This is the middle section of a model inflatable boat, one a year. Datum: transom's aft face, centre line, keel.

Tubes of 36 mm run along both sides. At the transom their centres are 55 mm out and 34 mm up; at the bow joint, 220 mm forward, 44.5 mm out and 40.3 mm up. Separate tube ends and a bow are bonded on there, lined up by round sleeves of 28.6 mm that enter 5 mm.

The outboard's bracket straddles a 5 mm transom, 35 mm high, with two M2 screws 5 mm either side of centre at 28.5 mm. A knock puts 14 N on the outboard 10 mm below the keel.

Inside go a 45 x 17 x 12 mm battery on 2 mm tape, kept dry and low, and electrics 10 mm high. Two 63 mm wide floor panels cover them at 18.6 mm, the forward one rising at 2.5 degrees. Allow 0.42 kg for the loaded boat, which must float when flooded.

Air in the tubes has to carry the boat, so they are closed shells with 1.4 mm walls, four printed beads. Over 220 mm the pair displaces about 0.45 litre, more than the loaded weight even before bow and tube ends help.

PETG stands water and bonds well, and a single hull does not pay for a mould. It prints standing on the transom, so the tubes rise as upright walls without support, and paint seals it. Tubes, side decks, V bottom and transom are one piece, which leaves no seam between them to leak.

Each tube mouth has a thick rim with a 29 mm bore and a conical seat, giving the sleeve 0.2 mm of glue room a side. The bay is 10 mm deep with a 3 mm ledge for the panels. Forward, a well sinks a further 5.5 mm into the keel for the battery, inside a raised coaming for a gasket. Surfaces of the well that would overhang in print slope at 45 degrees. Two 3 mm holes in the transom take brass inserts.

The part in CadQuery (millimetres):

```python
"""Main hull. x runs forward, y to port and z up; the transom's aft face is at x = 36 and the keel at z = 48."""

import math
import cadquery as cq

HULL_L, TUBE_R = 330, 18
WALL = 1.4  # four beads
TUBE_Y, TUBE_Z = 55, 82
BOW_X = HULL_L - TUBE_R
INSET_X, INSET = 190, 36  # the tubes draw in on a parabola from here to the bow
SHEER_X, SHEER = 175, 18  # and rise on another
STRAIGHT_X = SHEER_X - 5  # where the tubes' straight run ends
STRAKE_H, STRAKE_T = 5, 1  # the rub strake, a raised band round the collar
CORNER, FAN_L = 6, 50  # set-back of the rounded mitres at the bow, and the length over which the sections swing into them
TRANSOM_X, TRANSOM_T, TRANSOM_TOP = 36, 5, 83
JOINT_X = 256  # the hull is printed on end, so bow and tube ends are sections of their own
SOCKET_R, SOCKET_L, SOCKET_SEAT, RIM_L = 14.5, 4, 1.2, 6  # gluing rims at the hull joints
PLAY, RUNNING_PLAY = 0.2, 0.3  # a side, between printed pieces
LEAD_IN = 0.4
DECK_DROP, DECK_T = 13, 4  # side decks, below the tubes' centre line
KEEL_Z, KEEL_Y = 48, 1.5  # with a narrow flat
CHINE_Y, CHINE_Z = 25.5, 55
BELLY_X, BELLY_Y = 53, 32
FOREFOOT = [(206, KEEL_Z, CHINE_Y, CHINE_Z, BELLY_Y), (226, 50, 25, 56, 32), (246, 55, 23, 59, 31),
            (266, 63, 17, 66, 25), (286, 73, 10, 75, 16), (306, 84.5, 4, 85, 7)]  # x, keel z, chine y and z, top y
BILGE_Z, BILGE_DEPTH, BILGE_X, BILGE_Y = 56.6, 10, 55, 24
LEDGE_X, LEDGE_Y, LEDGE_W = 44, 32, 3
RAKE_X, RAKE = 165, 2.5  # the forward floor rises with the sheer
WELL_DEPTH, WELL_Y, COAMING_T = 5.5, 9.5, 2.4  # the battery's well in the keel, and the wall all round it
GASKET_T, GASKET_SQUEEZE = 3, 0.9  # the forward panel is the well's lid, and presses this foam with 10 N
COAMING_H = BILGE_DEPTH - GASKET_T + GASKET_SQUEEZE
TAB_L, TAB_W, TAB_T, TAB_LAP = 6, 8, 1.2, 3  # its corners, under a gabled lip of the hull, hold the panel's front down
PANEL_L = 81
PANEL_TIP = 26.5
PANEL_GAP = 0.5
AFT_PANEL_TIP = 24.5
BRACKET_SCREWS = [(side * 5, 76.5) for side in (-1, 1)]  # y, z: 5 above the water
INSERT_D = 3
BATTERY_X = 41
BATTERY = (45, 17, 12)
WELL_AFT, WELL_FRONT = BATTERY_X - BATTERY[0] / 2 - 2, BATTERY_X + BATTERY[0] / 2 - 1  # the ends of the well's floor
WELL_LIP = WELL_FRONT + WELL_DEPTH + COAMING_H  # where its front ramp meets the gasket
POWER_WIRE, POWER_PITCH, POWER_LEAD_Y = 1.4, 1.5, 4  # the pack's lead lies in a notch under the gasket
SIDES = (-1, 1)  # starboard, port
INBOARD = cq.Vector(0, -1, 0)  # from the port tube


def across(x, z=0):
    """The plane square to the keel at x, with y and z as its axes."""
    return cq.Workplane("YZ", origin=(x, 0, z))


def both_sides(half):
    """A closed outline from the points of its half at positive x."""
    return [*half, *((-u, v) for u, v in reversed(half) if u)]


def loft(sections):
    """A solid through the outlines, in order."""
    return cq.Workplane(obj=cq.Solid.makeLoft([section.val() for section in sections]))


def tube_centre(x, side=1):
    inset = max(x - INSET_X, 0) / (BOW_X - INSET_X)
    sheer = max(x - SHEER_X, 0) / (BOW_X - SHEER_X)
    return cq.Vector(x, side * (TUBE_Y - INSET * inset**2), TUBE_Z + SHEER * sheer**2)


def tube_axes(x):
    """Forward, outboard and up at a station of the port tube."""
    forward = (tube_centre(x + 0.1) - tube_centre(x - 0.1)).normalized()
    up = forward.cross(cq.Vector(0, 1, 0)).normalized()
    return forward, up.cross(forward), up


def collar_stations():
    """Planes along the port tube and round its mitre at the bow, each with the stretch of the tube's section in it."""
    end, (last, _, bow_up) = tube_centre(BOW_X), tube_axes(BOW_X)
    mitre = last.getAngle(INBOARD) / 2
    fan_x, corner_x = BOW_X - FAN_L, BOW_X - CORNER * last.x
    steps, crowding = 20, 1.3  # the stations close up toward the mitre
    half = []
    for k in range(steps + 1):
        x = STRAIGHT_X + (corner_x - STRAIGHT_X) * math.sin(k / steps * crowding) / math.sin(crowding)
        forward, outboard, up = tube_axes(x)
        share = max(x - fan_x, 0) / (corner_x - fan_x)
        skew = mitre * share**2 * (3 - 2 * share)
        half.append((tube_centre(x), forward * math.cos(skew) - outboard * math.sin(skew), up, skew))
    for s in (0.2, 0.4, 0.6, 0.8, 1):
        centre = end + (tube_centre(corner_x) - end) * (1 - s) ** 2 + INBOARD * (CORNER * s**2)
        half.append((centre, (last + INBOARD).normalized(), bow_up, mitre))
    return [(cq.Plane(c, up.cross(n), n), 1 / math.cos(skew)) for c, n, up, skew in half]


def tube_section(plane, radius, stretch=1):
    """With x out of the boat; the outer skin carries the strake."""
    section = cq.Workplane(plane)
    if radius != TUBE_R:
        return section.ellipse(radius * stretch, radius)
    edge = math.degrees(math.asin(STRAKE_H / 2 / radius))
    out = (radius + STRAKE_T) * stretch
    return (
        section.ellipseArc(radius * stretch, radius, edge, 360 - edge, startAtCurrent=False)
        .lineTo(out, -STRAKE_H / 2)
        .lineTo(out, STRAKE_H / 2)
        .close()
    )


def collar(radius):
    """The tubes from the transom forward, solid."""
    sections = [tube_section(plane, radius, stretch) for plane, stretch in collar_stations()]
    port = loft(sections).union(sections[0].extrude(TRANSOM_X - STRAIGHT_X))
    return port.mirror("XZ", union=True)


def joint_places():
    """Middles of the four hull joints, with z along the keel."""
    return [cq.Location(tube_centre(x, side), cq.Vector(0, 1, 0), 90) for x in (TRANSOM_X, JOINT_X) for side in SIDES]


def joint_socket():
    """The room for a sleeve, to both sides of a joint: lead-in, bore and conical seat."""
    bore = SOCKET_R - SOCKET_SEAT
    half = [(SOCKET_R, LEAD_IN), (SOCKET_R, SOCKET_L), (bore, SOCKET_L + SOCKET_SEAT), (bore, RIM_L), (0, RIM_L)]
    outline = [*((r, -z) for r, z in reversed(half)), (SOCKET_R + LEAD_IN, 0), *half]
    return cq.Workplane("XZ").polyline(outline).close().revolve(360, (0, 0), (0, 1))


def tube_room():
    """The air in the tubes, less the gluing rims."""
    rim_r, reach = SOCKET_R - SOCKET_SEAT, 11
    rim = (
        cq.Workplane("XZ")
        .polyline([(rim_r, -RIM_L), (rim_r + reach, -RIM_L - reach), (rim_r + reach, RIM_L), (rim_r, RIM_L)])
        .close()
        .revolve(360, (0, 0), (0, 1))
    )
    room = collar(TUBE_R - WALL)
    for place in joint_places():
        room = room.cut(rim.val().moved(place))
    return room


FORE_FLOOR = cq.Location(cq.Vector(RAKE_X, 0, BILGE_Z), cq.Vector(0, 1, 0), -RAKE)  # on the bilge floor, where it starts to rise
PANEL = FORE_FLOOR * cq.Location(cq.Vector(0, 0, BILGE_DEPTH))


def aft_floor(z):
    """From there toward the transom."""
    return cq.Plane((RAKE_X, 0, z), (-1, 0, 0), (0, 0, 1))


def floor_outline(plane, aft, front, half, tip):
    """Straight sides from aft to x = front / 3, which draw in on arcs to a square front."""
    start = front / 3
    run, draw = front - start, half - tip
    radius, turn = (run**2 + draw**2) / (2 * draw), math.atan2(draw, run)
    mid_x, mid_y = start + radius * math.sin(turn), half - radius * (1 - math.cos(turn))
    return (
        cq.Workplane(plane)
        .moveTo(aft, -half)
        .lineTo(start, -half)
        .threePointArc((mid_x, -mid_y), (front, -tip))
        .lineTo(front, tip)
        .threePointArc((mid_x, mid_y), (start, half))
        .lineTo(aft, half)
        .close()
    )


def bilge_room():
    """The bay for the electrics, with the rebate for the floor panels round its top, and the slot for the forward panel's tab.
    Stood on its stern, the boat drains over the bay's aft slope and through the aft panel's notch."""
    floor, ledge = cq.Plane(FORE_FLOOR), cq.Plane(PANEL)
    aft_ledge, well_y, rebate_h = aft_floor(BILGE_Z + BILGE_DEPTH), LEDGE_Y - LEDGE_W, 6
    rebate_top = cq.Plane(PANEL * cq.Location(cq.Vector(0, 0, rebate_h)))
    front, aft, aft_tip = PANEL_L + PANEL_GAP, RAKE_X - LEDGE_X, AFT_PANEL_TIP + PANEL_GAP
    slot, lip = TAB_W / 2 + RUNNING_PLAY, PANEL_L + TAB_L - TAB_LAP
    aft_bay = [floor_outline(aft_floor(BILGE_Z), 0, RAKE_X - BILGE_X, BILGE_Y, BILGE_Y - 1),
               floor_outline(aft_ledge, 0, aft - LEDGE_W, well_y, aft_tip - 2)]
    aft_rebate = floor_outline(aft_ledge, 0, aft, LEDGE_Y, aft_tip)
    well = [floor_outline(floor, -1, front - LEDGE_W - BILGE_DEPTH, BILGE_Y, PANEL_TIP - 6),
            floor_outline(ledge, -1, front - LEDGE_W, well_y, PANEL_TIP - 2)]
    rebate = [floor_outline(ledge, -1, front, LEDGE_Y, PANEL_TIP + PANEL_GAP),
              floor_outline(rebate_top, -1, front + rebate_h, LEDGE_Y, PANEL_TIP)]
    tab_slot = cq.Workplane(cq.Plane(PANEL * cq.Location(cq.Vector(PANEL_L, 0, 0)))).box(
        TAB_L + PANEL_GAP, 2 * slot, TAB_T + PLAY, centered=(False, True, False)
    )
    gable = (
        cq.Workplane(ledge)
        .polyline([(PANEL_L, -slot), (lip, -slot), (lip + slot, 0), (lip, slot), (PANEL_L, slot)])
        .close()
        .extrude(rebate_h)
    )
    return (
        loft(aft_bay)
        .union(aft_rebate.extrude(rebate_h))
        .union(loft(well))
        .union(loft(rebate))
        .union(tab_slot)
        .union(gable)
    )


def battery_well():
    """On the forward floor: the coaming, and the room inside it, sunk into the keel. Both slope at 45 degrees where they overhang in print.
    What runs in at the panel's front edge stops at the gasket, and a gutter leads it past the coaming into the bilge."""
    haunch, gutter, heel, toe = 2.5, 2, WELL_AFT - COAMING_T, WELL_LIP + COAMING_T + PLAY
    coaming = (
        cq.Workplane("XZ")
        .polyline([(heel - COAMING_H - 1, -1), (toe, -1), (toe, COAMING_H), (heel, COAMING_H)])
        .close()
        .extrude(WELL_Y + COAMING_T, both=True)
    )
    profile = (
        cq.Workplane("YZ")
        .polyline(both_sides([(WELL_Y - haunch, -WELL_DEPTH), (WELL_Y, haunch - WELL_DEPTH), (WELL_Y, COAMING_H)]))
        .close()
        .extrude(PANEL_L)
    )
    gutter_room = (
        cq.Workplane("XZ")
        .polyline([(WELL_FRONT, COAMING_H), (toe, COAMING_H), (toe + GASKET_T, COAMING_H + GASKET_T), (WELL_FRONT, COAMING_H + GASKET_T)])
        .close()
        .extrude(WELL_Y + COAMING_T + gutter, both=True)
    )
    notch = (
        cq.Workplane("XY")
        .box(WELL_AFT, 2 * POWER_PITCH, POWER_WIRE)
        .translate((WELL_AFT, POWER_LEAD_Y, COAMING_H - POWER_WIRE / 2))
    )
    room = (
        cq.Workplane("XZ")
        .polyline([(WELL_AFT, -WELL_DEPTH), (WELL_FRONT, -WELL_DEPTH), (WELL_LIP, COAMING_H), (WELL_AFT, COAMING_H)])
        .close()
        .extrude(WELL_Y, both=True)
        .intersect(profile)
        .union(gutter_room)
        .union(notch)
    )
    return coaming, room


def belly_section(x, keel, chine_y, chine_z, top_y):
    top = tube_centre(x).z - DECK_DROP - DECK_T + 1
    half = [(KEEL_Y, keel), (chine_y, chine_z), (top_y, max(top, chine_z + 0.5))]
    return across(x).polyline(both_sides(half)).close()


def hull():
    """Tubes, decks, V bottom and transom in one, from the transom to the bow."""
    coaming, well = battery_well()
    under = TUBE_Z - DECK_DROP - DECK_T
    midships = FOREFOOT[0][1:]
    run = [belly_section(TRANSOM_X + 2, under + 0.2, CHINE_Y, under + 0.4, BELLY_Y),
           belly_section(BELLY_X, *midships)]
    middle = [belly_section(x, *midships) for x in (BELLY_X, FOREFOOT[0][0])]
    forefoot = [belly_section(*row) for row in FOREFOOT]
    decks = []
    for k in range(13):
        centre = tube_centre(STRAIGHT_X + (BOW_X - 2 - STRAIGHT_X) * k / 12)
        decks.append(across(centre.x, centre.z - DECK_DROP - DECK_T / 2).rect(2 * (centre.y - 3), DECK_T))
    stern = cq.Workplane("XY", origin=(TRANSOM_X, 0, under))
    aft_deck = stern.box(STRAIGHT_X - TRANSOM_X, 2 * (TUBE_Y - 3), DECK_T, centered=(False, True, False), combine=False)
    transom = stern.box(TRANSOM_T, 2 * (TUBE_Y - 3), TRANSOM_TOP - under, centered=(False, True, False), combine=False)
    bottom = loft(decks).union(aft_deck).union(transom)
    for sections in (run, middle, forefoot):
        bottom = bottom.union(loft(sections))
    bottom = (
        bottom.cut(bilge_room())
        .union(coaming.val().moved(FORE_FLOOR))
        .cut(well.val().moved(FORE_FLOOR))
        .cut(across(TRANSOM_X).pushPoints(BRACKET_SCREWS).circle(INSERT_D / 2).extrude(TRANSOM_T))
    )
    whole = collar(TUBE_R).union(bottom).cut(tube_room())
    socket = joint_socket()
    for place in joint_places():
        whole = whole.cut(socket.val().moved(place))
    return whole


bow = across(JOINT_X).rect(2 * HULL_L, 2 * HULL_L).extrude(HULL_L)

result = hull().cut(bow)
```
